- Closes the rear of a servo motor over its encoder and carries the signal connector. Datums: shaft axis and seat face, measured rearward.
- Seat: a spigot of 76 mm nominal diameter, 5 mm long, with an O-ring; M3 threads on a 91 mm circle at 30°, 150° and 270°, the connector's side being 90°.
- Inside: an encoder of 50 mm diameter to 30 mm, and its wires to 39 mm.
- Connector: centred at 23.5 mm, facing 90°. Flange 38.1 mm square, four M3 screws 29.4 apart, rear barrel 28.6 mm, solder cups 10 mm below the flange, flat gasket under it.
- Outside: cooling fins begin at radius 54, except within 30 mm either side of the connector's centre line.
- Room to the rear: 69 mm.
- Coolant spray, IP65.
- Yearly need: 10,000.

A closed cup with a side opening suits die casting in A380. The main core forms the cup and one slide forms the way in from the connector.

The cup is 46 mm long, which leaves 4.4 mm between the wires and its end wall. It is R40 at the end and widens at 1.5° for draft. Flutes at a 15° pitch, 1.2 mm deep, follow the same slope, so beyond the seat's bore 2.5 mm of wall stays under them.

A 4 mm rim of R49.5 takes the three screws and stays inside the fins. The seat is turned to 76 mm, 5.5 mm deep, for the O-ring.

The connector's boss is 38.5 mm wide at the rear, enough for its flange, and its faced top lies 59 mm above the axis. That puts the solder cups about 25 mm above the encoder's rim, with room for wire. Posts in the boss's corners hold the M3 threads, so no screw hole opens into the motor.

The model, in FreeCAD:

```python
"""Encoder cover. z = 0 is its seat, rearward is negative, and y points to the connector.

HOUSING_REAR, COVER_AT, SIGNAL_AT and LENGTH are measured from the motor's mounting face, 156 mm ahead of the seat.
"""

import math
import FreeCAD as App
import Part
from FreeCAD import Vector

FLANGE_T = 20
FACE_STOCK = 0.8
STOCK = 0.5
DRAFT = 2
HOUSING_L = 127
HOUSING_REAR = -FLANGE_T - HOUSING_L
REGISTER_L = 5.5
PAD_H = 9
LENGTH = 202
COVER_AT = HOUSING_REAR - PAD_H
COVER_L = LENGTH + COVER_AT
COVER_R, COVER_WALL, COVER_DRAFT = 40, 2.5, 1.5
FLUTES, FLUTE_R, FLUTE_DEPTH = 24, 7, 1.2
COVER_RIM_R, COVER_RIM_T, COVER_CIRCLE, COVER_SCREW_ANGLE = 49.5, 4, 91, 30
COVER_BORE_D = 76
BOSS_W, BOSS_TOP, BOSS_CORNER = 38.5, 59, 4
BOSS_ROOM, BOSS_POST_R, BOSS_POCKET, BOSS_POCKET_DEPTH = (34, 33), 3.2, (32, 14), 3
SIGNAL_AT = -179.5
SMALL_SCREW = 3
SMALL_HOLE = 3.4
SMALL_THREAD = 7.2
SIGNAL_SHELL = dict(thread=31.75, flange=38.1, pitch=29.4, hole=3.2, barrel=28.6)
PITCH = {2: 0.4, 3: 0.5, 4: 0.7, 8: 1.25, 12: 1.75}  # ISO coarse threads
TAP_DRILL = {2: 1.6, 3: 2.5, 4: 3.3, 8: 6.8, 12: 10.2}
Z_AXIS = Vector(0, 0, 1)


def polar(r, angle):
    return r * math.cos(math.radians(angle)), r * math.sin(math.radians(angle))


def circle_of(d, count, first=0):
    return [polar(d / 2, first + 360 * k / count) for k in range(count)]


def corners(a, b):
    return [(a, b), (-a, b), (-a, -b), (a, -b)]


def lean(length, angle=DRAFT):
    return length * math.tan(math.radians(angle))


def arc_points(center, r, first, last):
    """The start, middle and end (a, b) of an arc."""
    points = [polar(r, angle) for angle in (first, (first + last) / 2, last)]
    return [(center[0] + a, center[1] + b) for a, b in points]


def loop(arcs):
    """A closed wire through arcs of three points each, with lines across the gaps."""
    edges = []
    for k, arc in enumerate(arcs):
        edges.append(Part.Arc(*arc).toShape())
        start = arcs[(k + 1) % len(arcs)][0]
        if (start - arc[2]).Length > 0.001:
            edges.append(Part.LineSegment(arc[2], start).toShape())
    return Part.Wire(edges)


def edges_at(part, z):
    return [e for e in part.Edges if all(abs(v.Z - z) < 0.001 for v in e.Vertexes)]


def from_axis(edge):
    return math.hypot(edge.Vertexes[0].X, edge.Vertexes[0].Y)


def drill_depth(d, thread):
    return thread + 2 * PITCH[d]


def tapped(d, thread, mouth, direction):
    """The room of a blind tapped hole, from its mouth down."""
    hole = Part.makeCylinder(d / 2, thread, mouth, direction)
    drill = Part.makeCylinder(TAP_DRILL[d] / 2, drill_depth(d, thread), mouth, direction)
    return hole.fuse(drill).removeSplitter()


COVER_HOLES = circle_of(COVER_CIRCLE, 3, COVER_SCREW_ANGLE)
SIGNAL_HOLES = corners(SIGNAL_SHELL["pitch"] / 2, SIGNAL_SHELL["pitch"] / 2)
SIGNAL_Z = SIGNAL_AT - COVER_AT


def cover_room():
    """The inside of the encoder cover, as its core forms it."""
    end, r = COVER_WALL - COVER_L, COVER_R - FLUTE_DEPTH - COVER_WALL
    room = Part.makeCone(r, r + lean(COVER_L, COVER_DRAFT), FACE_STOCK - end, Vector(0, 0, end))
    return room.makeFillet(2, edges_at(room, end))


def pocket_outline(z, inset):
    width, height = BOSS_POCKET
    y = BOSS_TOP - COVER_WALL - height / 2
    arcs = []
    for k, (a, b) in enumerate(corners(width / 2 - 2, height / 2 - 2)):
        points = arc_points((a, y + b), 2 - inset, 90 * k, 90 * k + 90)
        arcs.append([Vector(px, py, z) for px, py in points])
    return loop(arcs)


def boss_pocket():
    """Keeps the wall between the cover's seat and the boss's room even."""
    top = pocket_outline(FACE_STOCK, 0)
    bottom = pocket_outline(-BOSS_POCKET_DEPTH, lean(BOSS_POCKET_DEPTH + FACE_STOCK, 5))
    pocket = Part.makeLoft([top, bottom], True, True)
    return pocket.makeFillet(1, edges_at(pocket, -BOSS_POCKET_DEPTH))


def room_outline(y, inset):
    """The section of the boss's room at y: a rectangle that leaves out the screw posts, with rounded corners."""
    r = 1.5
    post = SIGNAL_SHELL["pitch"] / 2
    a, b = BOSS_ROOM[0] / 2 - r, BOSS_ROOM[1] / 2 - r
    reach = BOSS_POST_R + r
    # centres of the two roundings beside a post
    first = (a, post - math.sqrt(reach**2 - (a - post) ** 2))
    second = (post - math.sqrt(reach**2 - (b - post) ** 2), b)
    to_first = math.degrees(math.atan2(first[1] - post, first[0] - post))
    to_second = math.degrees(math.atan2(second[1] - post, second[0] - post))
    corner = [
        arc_points(first, r - inset, 0, to_first + 180),
        arc_points((post, post), BOSS_POST_R + inset, to_first, to_second - 360),
        arc_points(second, r - inset, to_second - 180, 90),
    ]
    arcs = []
    for i, j in corners(1, 1):
        side = [[Vector(j * q, y, SIGNAL_Z + i * p) for p, q in arc] for arc in corner]
        if i * j < 0:
            side = [arc[::-1] for arc in side[::-1]]
        arcs += side
    return loop(arcs)


def boss_room():
    """The way from the signal receptacle into the cover, as the slide forms it."""
    depth = BOSS_TOP / 2 + 2
    mouth = room_outline(BOSS_TOP + STOCK, 0)
    end = room_outline(BOSS_TOP + STOCK - depth, lean(depth))
    return Part.makeLoft([mouth, end], True, True)


def cover_casting():
    """The encoder cover as it leaves the die; z = 0 is its seat."""
    flare, side = lean(COVER_L, COVER_DRAFT), lean(COVER_L, 0.8)

    low, high = BOSS_W / 2, BOSS_W / 2 + side
    section = Part.makePolygon([
        Vector(-low, 0, -COVER_L),
        Vector(-high, 0, FACE_STOCK),
        Vector(high, 0, FACE_STOCK),
        Vector(low, 0, -COVER_L),
        Vector(-low, 0, -COVER_L),
    ])
    boss = Part.Face(section).extrude(Vector(0, BOSS_TOP + STOCK, 0))
    boss = boss.makeFillet(
        BOSS_CORNER,
        [e for e in edges_at(boss, -COVER_L) if abs(e.Vertexes[0].Y - e.Vertexes[1].Y) > 1],
    )

    # the seam of the cone lies in a flute, that of the rim in the boss
    cover = Part.makeCone(COVER_R, COVER_R + flare, COVER_L, Vector(0, 0, -COVER_L))
    cover.rotate(Vector(0, 0, 0), Z_AXIS, 180 / FLUTES)
    flutes = []
    for k in range(FLUTES):
        flute = Part.makeCylinder(FLUTE_R, 3 * COVER_L, Vector(0, 0, -1.5 * COVER_L))
        flute.rotate(Vector(0, 0, 0), Vector(0, 1, 0), COVER_DRAFT)
        flute.translate(Vector(COVER_R + FLUTE_R - FLUTE_DEPTH, 0, -COVER_L))
        flute.rotate(Vector(0, 0, 0), Z_AXIS, (180 + 360 * k) / FLUTES)
        flutes.append(flute)
    cover = cover.cut(flutes)

    rim = Part.makeCone(COVER_RIM_R - 0.25, COVER_RIM_R, COVER_RIM_T + FACE_STOCK, Vector(0, 0, -COVER_RIM_T))
    rim = rim.makeFillet(0.8, edges_at(rim, -COVER_RIM_T))
    rim.rotate(Vector(0, 0, 0), Z_AXIS, 90)
    cover = cover.fuse(rim).removeSplitter()
    cover = cover.makeFillet(0.6, [e for e in edges_at(cover, -COVER_RIM_T) if from_axis(e) < COVER_R + 2])

    cover = cover.fuse(boss).removeSplitter()
    return cover.cut(cover_room()).cut(boss_room()).cut(boss_pocket())


# machine the seat and the face of the boss
cover = cover_casting().common(Part.makeBox(200, 100 + BOSS_TOP, 100, Vector(-100, -100, -100)))

bore = Part.makeCylinder(COVER_BORE_D / 2, REGISTER_L - 1, Vector(0, 0, -REGISTER_L))
lead_in = Part.makeCone(COVER_BORE_D / 2, COVER_BORE_D / 2 + 0.4, 1, Vector(0, 0, -1))
cover = cover.cut(bore.fuse(lead_in))

for x, y in COVER_HOLES:
    cover = cover.cut(Part.makeCylinder(SMALL_HOLE / 2, COVER_RIM_T + 1, Vector(x, y, -COVER_RIM_T - 1)))
for a, b in SIGNAL_HOLES:
    cover = cover.cut(tapped(SMALL_SCREW, SMALL_THREAD, Vector(b, BOSS_TOP, SIGNAL_Z + a), Vector(0, -1, 0)))

result = cover.removeSplitter()
Part.show(result)
```
